- Ties a leg motor to the side plate of a balancing robot, and so leads the leg's bending into the body.
- Datum: motor axis; z = 0 is the plane in which the motor's end face and the plate's outer face both lie.
- Motor: Ø150, with M3 threads on radius 69 at 0°, 45° and so on. A boss, Ø66, stands 4 mm proud in its middle.
- Side plate: Ø151 opening, with holes on radius 86 at 22.5°, 67.5° and so on. Seven take M4 screws. The one at 67.5° takes an 8 mm shoulder screw with a 13 mm sleeve, the leg's end stop.
- Loads: 21 N m of bending, 17 N m about the axis, and 200 N sideways on the stop, 14 mm above the plane.
- The leg's arms sweep past with buffers that reach down to z = 10.25, and screw heads must stay below them.
- Indoors, 600 a year.

Both faces to be joined lie in one plane, so a flat ring will do, laser-cut from 6061 plate with its holes drilled in a jig.

The ring reaches from radius 64 to 79. That leaves 3.3 mm of metal inside the M3 holes and laps the side plate by 3.5 mm all round. Eight lobes carry it out to the plate's screws and save the metal between them. Seven have a radius of 6.5 mm. The eighth has 9 mm, as the stop's 13 mm sleeve stands on it. Inside corners are rounded by 8 mm.

The worst M3 screw pulls 2 × 21 / (8 × 0.069) = 76 N. On a 17 mm arm to a 13 mm wide lobe, 5 mm thick, that makes 24 MPa, which leaves room for knocks. With a 4 mm M4 head on top it stands 9 mm high, 1.25 mm under the sweeping buffers.

The model, in build123d:

```python
"""Waist flange."""

import math
from build123d import *

CLEAR = {2.5: 2.9, 3: 3.4, 4: 4.5, 5: 5.5, 6: 6.6, 8: 8.5}
RING_SCREWS = 8
COVER_SCREW_R = 69
FLANGE_R, FLANGE_BORE_R, FLANGE_T, LOBE_AT, LOBE_R, STOP_LOBE_R = 79, 64, 5, 86, 6.5, 9
STOP_ANGLE = 67.5
ROD_D = 8
DOWN = (Align.CENTER, Align.CENTER, Align.MAX)


def polar(r, angle, centre=(0, 0)):
    return (centre[0] + r * math.cos(math.radians(angle)), centre[1] + r * math.sin(math.radians(angle)))


def ring(r, count, start=0.0):
    return [polar(r, start + 360 * k / count) for k in range(count)]


FLANGE_SCREWS, LOBES = ring(COVER_SCREW_R, RING_SCREWS), ring(LOBE_AT, RING_SCREWS, STOP_ANGLE)


def slot(a, b, width, mode=Mode.SUBTRACT):
    with Locations(((a[0] + b[0]) / 2, (a[1] + b[1]) / 2)):
        SlotCenterToCenter(math.dist(a, b), width, rotation=math.degrees(math.atan2(b[1] - a[1], b[0] - a[0])), mode=mode)


def on(z, points, down=False):
    """Places for holes that enter at height z, from above or from below."""
    return [Pos(x, y, z) * Rot(180 * down, 0, 0) for x, y in points]


def bore(places, d, depth, lead=0.0):
    with Locations(*places):
        Cylinder(d / 2, depth, align=DOWN, mode=Mode.SUBTRACT)
        if lead:
            Cone(d / 2, d / 2 + lead, lead, align=DOWN, mode=Mode.SUBTRACT)


def round_concave(sketch, radius):
    """The outline with the inside corners that a cutter leaves."""
    face = sketch.face()
    around = lambda v: sum(face.is_inside((*polar(0.2, a, (v.X, v.Y)), 0)) for a in range(7, 360, 10))
    return face.fillet_2d(radius, [v for v in face.outer_wire().vertices() if around(v) > 19])


ROD_HOLE = ROD_D + 0.1

with BuildSketch() as lobed:
    Circle(FLANGE_R)
    for lobe in LOBES:
        slot((lobe[0] * 0.8, lobe[1] * 0.8), lobe, 2 * (STOP_LOBE_R if lobe == LOBES[0] else LOBE_R), Mode.ADD)
with BuildPart() as flange:
    extrude(round_concave(lobed.sketch, 8), FLANGE_T)
    bore(on(FLANGE_T, [(0, 0)]), 2 * FLANGE_BORE_R, FLANGE_T)
    bore(on(FLANGE_T, FLANGE_SCREWS), CLEAR[3], FLANGE_T)
    bore(on(FLANGE_T, LOBES[1:]), CLEAR[4], FLANGE_T)
    bore(on(FLANGE_T, LOBES[:1]), ROD_HOLE, FLANGE_T)

result = flange.part
```
